This plate passes 80 W from a bonded heating film into a removable tube block on a shaker, at up to 100 °C. From its centre, the block's flat 110 x 78 mm foot is held by M4 screws at (±26, ±43) that reach 8 mm past the joint, while below are four 10 mm pillars with M4 threads at (±48, ±32), a 104 x 72 mm film with a 36 x 32 mm window and its corners cut away 1.5 mm clear of the pillars, a thermal switch on M3 screws at (±12, 5) and a 3.8 mm sensor at (12, -6). It circles by 1 mm in a case opening of 116 x 84 mm, with bays 14 mm wide out to y = ±50 at the block's screws, and 2,000 are made a year.

Heat has to spread from the film and cross a dry joint, so the plate is aluminium, milled, with its top faced flat last.

Its outline follows the block's foot, 110 x 78 mm, with four lugs of 4 mm radius for the block's screws. They end at y = ±47, which leaves 2 mm to the opening at full swing. The lugs blend into the edge with 3.5 mm radii that a cutter can follow.

The thickness of 8 mm gives the M4 block screws a thread of two diameters, which matters because they are undone for cleaning.

The screws into the pillars are countersunk, their heads 0.3 mm below the top, so nothing holds the block off the joint. The sensor sits in a 4 mm hole, 5 mm deep from below, and so measures near the joint and not at the film. The thermal switch screws to the bare underside in the film's window.

The model, in build123d:

```python
"""Heating plate."""

from build123d import *

PILLARS = [(x, y) for x in (-48, 48) for y in (-32, 32)]
PLATE_T = 8
LUG_R = 4
LUG_BLEND = 3.5
SINK_D = 9
SUNK = 0.3
CUTOUT_Y = 5
CUTOUT_PITCH = 24
SENSOR_X = 12
SENSOR_Y = -6
SENSOR_D = 4
SENSOR_DEPTH = 5
BLOCK = (110, 78)
BLOCK_R = 2
BLOCK_SCREWS = [(x, y) for x in (-26, 26) for y in (-43, 43)]
LEAD_IN = 0.5
UP = (Align.CENTER, Align.CENTER, Align.MIN)
DOWN = (Align.CENTER, Align.CENTER, Align.MAX)


def bore(d, h):
    """A plain hole from the place, h upward (downward, if negative)."""
    Cylinder(d / 2, abs(h), align=UP if h > 0 else DOWN, mode=Mode.SUBTRACT)


def lead_in(d, size):
    """The chamfer on a hole of diameter d that goes down from the place."""
    Cone(d / 2, d / 2 + size, size, align=DOWN, mode=Mode.SUBTRACT)


def plate_outline(grow=0):
    """The heating plate and the block's foot, with four lugs for the screws."""
    with BuildSketch() as outline:
        RectangleRounded(*BLOCK, BLOCK_R)
        for x, y in BLOCK_SCREWS[1::2]:
            SlotCenterPoint((x, 0), (x, y), 2 * LUG_R)
        fillet([v for v in outline.vertices() if abs(abs(v.Y) - BLOCK[1] / 2) < 0.01 and abs(v.X) < BLOCK[0] / 2 - 2 * BLOCK_R], LUG_BLEND)
        if grow:
            offset(amount=grow)
    return outline.sketch


with BuildPart() as plate:
    extrude(plate_outline(), PLATE_T)
    with Locations((0, 0, PLATE_T)):
        with Locations(*BLOCK_SCREWS):
            bore(4, -PLATE_T)
            lead_in(4, LEAD_IN)
        with Locations(*PILLARS):
            CounterSinkHole(4.5 / 2, SINK_D / 2 + SUNK, PLATE_T, 90)
    with Locations((0, CUTOUT_Y)), GridLocations(CUTOUT_PITCH, 0, 2, 1):
        bore(3, PLATE_T)
    with Locations((SENSOR_X, SENSOR_Y)):
        bore(SENSOR_D, SENSOR_DEPTH)

result = plate.part
```
